- Where: between the floor of a battery box and the steel weight bolted down on it.
- Why: the floor has holes, and road splash must not come in through them.
- Datum: the centre of the weight's underside, which is flat and 70 × 190 mm.
- Four M5 screws come up through the floor into blind threads in the weight, at ±22 mm across and ±70 mm along.
- Four open 8 mm tool holes in the floor lie at ±9 mm across, and at +4 and −24 mm along.
- The weight may stand up to 2 mm off the floor.
- 600 a year; it comes out with the weight, so that the tool holes are then open for a driver.

Eight openings need sealing, and separate rings would be eight small parts to lose. One sheet under the whole weight does it: 70 × 190 mm, with 5.5 mm holes for the four screws and none over the tool holes. Those are simply covered, with more than 20 mm of rubber between them and the nearest edge.

The sheet is 1 mm NBR, squeezed to about 0.85 mm by the screws. Water that creeps up a screw ends in a blind thread.

The outline is a plain rectangle, so it can be die-cut from sheet with next to no waste. It is glued to the weight and comes out with it.

The part in FreeCAD (millimetres):

```python
"""Floor gasket."""

import FreeCAD as App
import Part
from FreeCAD import Vector

CLEAR = {2.5: 2.7, 3: 3.4, 4: 4.5, 5: 5.5, 6: 6.6, 8: 9}  # clearance holes
GASKET_T = 1
WEIGHT = (70, 190, 20)
WEIGHT_SCREWS = [(sx * 22, sy * 70) for sx in (-1, 1) for sy in (-1, 1)]
Z = Vector(0, 0, 1)


def hole(at, along, d, depth):
    return Part.makeCylinder(d / 2, depth, at, along)


length, width = WEIGHT[:2]
p = Part.makeBox(length, width, GASKET_T, Vector(-length / 2, -width / 2, -GASKET_T))
for x, y in WEIGHT_SCREWS:
    p = p.cut(hole(Vector(x, y, 0), -Z, CLEAR[5], GASKET_T))

result = p
Part.show(result)
```
